- Left end of a breaker's camshaft: a closing spring turns the shaft through this crank, and the crank's inertia keeps the contacts from meeting too fast.
- Inertia about the shaft: at least 0.007 kg m².
- Shaft: 20 mm, 6 mm key. An end screw with washer stands 6.4 mm out from the crank's outer face.
- Crank pin: 12 mm shank, 24 mm from the axis, opposite the key. Spring pull up to 1.0 kN.
- Radial room: the main shaft's surface is 77 mm from the axis, a trip coil 72 mm above it.
- Along the shaft: from the neighbouring switch cam's face, the spring's coils begin at 34 mm and sweep across the end screw.
- At assembly, with the crank pin up, a pin with a 16 mm head must pass through parallel to the shaft, 15.7 mm behind and 46 mm below the axis.
- Yearly need: 1,200.

A plain arm would carry the spring, but not supply the inertia. So the crank is a full wheel. Inertia grows with the fourth power of the radius and only in proportion to the thickness, so the diameter comes first: 140 mm, which leaves 2 mm under the trip coil and 7 mm to the main shaft.

Thickness supplies the rest. At 25 mm the disc weighs about 3 kg and has ½ × 3 × 0.07² = 0.0074 kg m², or a little over 0.007 with its holes. The end screw then clears the spring's coils by 34 − 25 − 6.4 = 2.6 mm, so there is little room for more.

It is flat and needs no hard surface of its own, so it is laser cut from S355 plate. The bore and the 12 mm hole for the pressed crank pin are reamed, the keyway is broached, and the wheel is zinc plated.

Two 18 mm holes lie opposite each other. One lets the 16 mm pin head through; the other balances it.

CAD program (build123d, mm):

```python
"""Spring crank. A full wheel, whose inertia sets the closing speed. The pin with the 16 mm head goes in through one of its two large holes.

The shaft's axis is x, from the crank's outer face at x = 0 to the switch cam's face at x = 25; y points to the rear and z up, with the crank pin up.
"""

import math
from build123d import *

MAIN = (117, 178)
JOURNAL_D = 20
ROLLER_R = 50
ROLLER_ANGLE = 150
CAMSHAFT = (58, 249)
CRANK_R = 24
CRANK_D = 140
CRANK_W = 25
SPRING_PIN_D = 14
ROLLER_PIN_WAY = 18
KEY_W = 6
KEYWAY_TO = 12.8
KEYWAY_R = 0.5
SIDE = Plane.YZ
CUT = Mode.SUBTRACT


def polar(radius, angle, centre=(0, 0)):
    return (centre[0] + radius * math.cos(math.radians(angle)), centre[1] + radius * math.sin(math.radians(angle)))


def heading(start, end):
    return math.degrees(math.atan2(end[1] - start[1], end[0] - start[0]))


def turned(point, angle, centre=(0, 0)):
    """The point, turned about the centre and measured from it."""
    return polar(math.dist(point, centre), heading(centre, point) + angle)


ROLLER = polar(ROLLER_R, ROLLER_ANGLE, MAIN)


def outline(*corners):
    """A face from corners (u, v), or (u, v, radius) where they are rounded."""
    if sum(a[0] * b[1] - b[0] * a[1] for a, b in zip(corners, corners[1:] + corners[:1])) < 0:
        corners = corners[::-1]
    ends = []
    for before, corner, after in zip(corners[-1:] + corners[:-1], corners, corners[1:] + corners[:1]):
        tip, radius = Vector(corner[:2]), corner[2] if len(corner) > 2 else 0
        back, on = (Vector(before[:2]) - tip).normalized(), (Vector(after[:2]) - tip).normalized()
        half = math.radians(back.get_angle(on)) / 2
        middle = tip + (back + on).normalized() * (radius / math.sin(half) - radius) if radius else None
        ends.append((tip + back * (radius / math.tan(half)), middle, tip + on * (radius / math.tan(half))))
    edges = []
    for (start, middle, end), following in zip(ends, ends[1:] + ends[:1]):
        if middle is not None:
            edges.append(Edge.make_three_point_arc(start, middle, end))
        if (following[0] - end).length > 1e-6:
            edges.append(Edge.make_line(end, following[0]))
    return Face(Wire(edges))


def span(u0, u1, v0, v1, radius=0):
    return outline((u0, v0, radius), (u1, v0, radius), (u1, v1, radius), (u0, v1, radius))


def discs(diameter, *centres):
    with BuildSketch() as sketch:
        with Locations(*(centres or [(0, 0)])):
            Circle(diameter / 2)
    return sketch.sketch


def keyed_bore():
    """Bore of 20 with a DIN 6885 keyway of 6, downward."""
    with BuildSketch() as sketch:
        Circle(JOURNAL_D / 2)
        add(span(-KEY_W / 2, KEY_W / 2, -KEYWAY_TO, 0, KEYWAY_R))
    return sketch.sketch


keyed = True

with BuildPart() as crank:
    extrude(SIDE * discs(CRANK_D), amount=CRANK_W)
    extrude(SIDE * (keyed_bore() if keyed else discs(JOURNAL_D)), amount=CRANK_W, mode=CUT)
    extrude(SIDE * discs(SPRING_PIN_D - 2, (0, CRANK_R)), amount=CRANK_W, mode=CUT)
    extrude(SIDE * discs(ROLLER_PIN_WAY, *[turned(ROLLER, turn, CAMSHAFT) for turn in (0, 180)]), amount=CRANK_W, mode=CUT)

result = crank.part
```
